At the end of each breaker pole, two side plates carry a lever that works a push rod. This block closes the open end between the plates and guides the rod's tail. Heights are from the rod's axis; x runs outward from the rod's shoulder as it stands with the breaker closed.

- Side plates: 70.5 apart, ending at x 29. Each takes four M6 screws at x 22.6, at heights -11, 13, 29 and 53.
- Rod: a tail of 9.9 in a bought bush, 12 outside and 7 long. The 12 mm shoulder moves out by 17.6 and needs 4 more in reserve. Two nuts, 21 over their corners, follow 2 behind it.
- The levers swing out to x 8.

Plates, block and the head's base surround a conductor with 630 A AC. Indoors, 10,000 operations. Please plan for 1,500 a year.

Block, plates and base form a closed ring round an alternating current, so a steel block would be magnetised and heat up. Aluminium 6061-T6 avoids that, mills quickly and takes threads.

The block is 70.5 wide to fit between the plates, 101.6 high and 12.7 thick. Its outer face is flush with the plates' ends, and its inner face lies at x 16.3, clear of the levers. Four M6 threads in each edge, 10 deep and in the middle of the thickness, tie the plates together over a height of 64.

The rod's shoulder travels to x 17.6, so it would strike a plain inner face. A recess of 24, 5.7 deep, lets it in and leaves 4.4 beyond the stroke. The nuts fit in it too.

The recess leaves exactly 7 of metal, the length of the bush, which is pressed into a 12 mm hole. A 5 mm gauge hole lies 23 above the rod's axis.

CAD program (CadQuery, mm):

```python
"""Head end block. Closes the head and guides the push rod's tail. Its recess leaves 4 beyond the stroke for the rod's shoulder, and 6 for its two nuts.
The origin lies on the rod's axis in the inner face, 16.3 outward from the rod's shoulder; here x runs across the block, y up and z outward.
POLE_Z, the rod's axis, and END_SCREWS are heights in the whole breaker."""

import cadquery as cq

T5 = 4.76
T13 = 12.7
THREAD_PITCH = {3: 0.5, 4: 0.7, 5: 0.8, 6: 1, 8: 1.25, 10: 1.5, 12: 1.75, 16: 2}
POLE_Z = 825
PIN_D = 10
HEAD_HALF = 40
HEAD_INSIDE = 2 * (HEAD_HALF - T5)
END_BLOCK_HIGH = 101.6
END_BLOCK_UP = 12
GAUGE_HOLE_UP = 23
END_SCREWS = (878, 854, 838, 814)
TAIL_BUSH = (12, PIN_D, 7)
NUT_ROOM = 24


def side_taps(size, depth, heights):
    """Tapped holes for the side plates' screws in both edges of the block."""
    drill = round(size - THREAD_PITCH[size], 1)
    places = [(z - POLE_Z, 0) for z in heights]
    taps = cq.Workplane("XY")
    for side in (-1, 1):
        edge = cq.Workplane("YZ", origin=(side * HEAD_INSIDE / 2, 0, T13 / 2)).pushPoints(places)
        taps = taps.add(edge.circle(size / 2).extrude(-side * depth))
        taps = taps.add(edge.circle(drill / 2).extrude(-side * (depth + 3 * THREAD_PITCH[size])))
    return taps.combine()


block = (
    cq.Workplane("XY")
    .moveTo(0, END_BLOCK_UP)
    .rect(HEAD_INSIDE, END_BLOCK_HIGH)
    .moveTo(0, 0)
    .circle(TAIL_BUSH[0] / 2)
    .moveTo(0, GAUGE_HOLE_UP)
    .circle(5 / 2)
    .extrude(T13)
)
block = block.cut(cq.Workplane("XY").circle(NUT_ROOM / 2).extrude(T13 - TAIL_BUSH[2]))
block = block.cut(side_taps(6, 10, END_SCREWS))

result = block
```
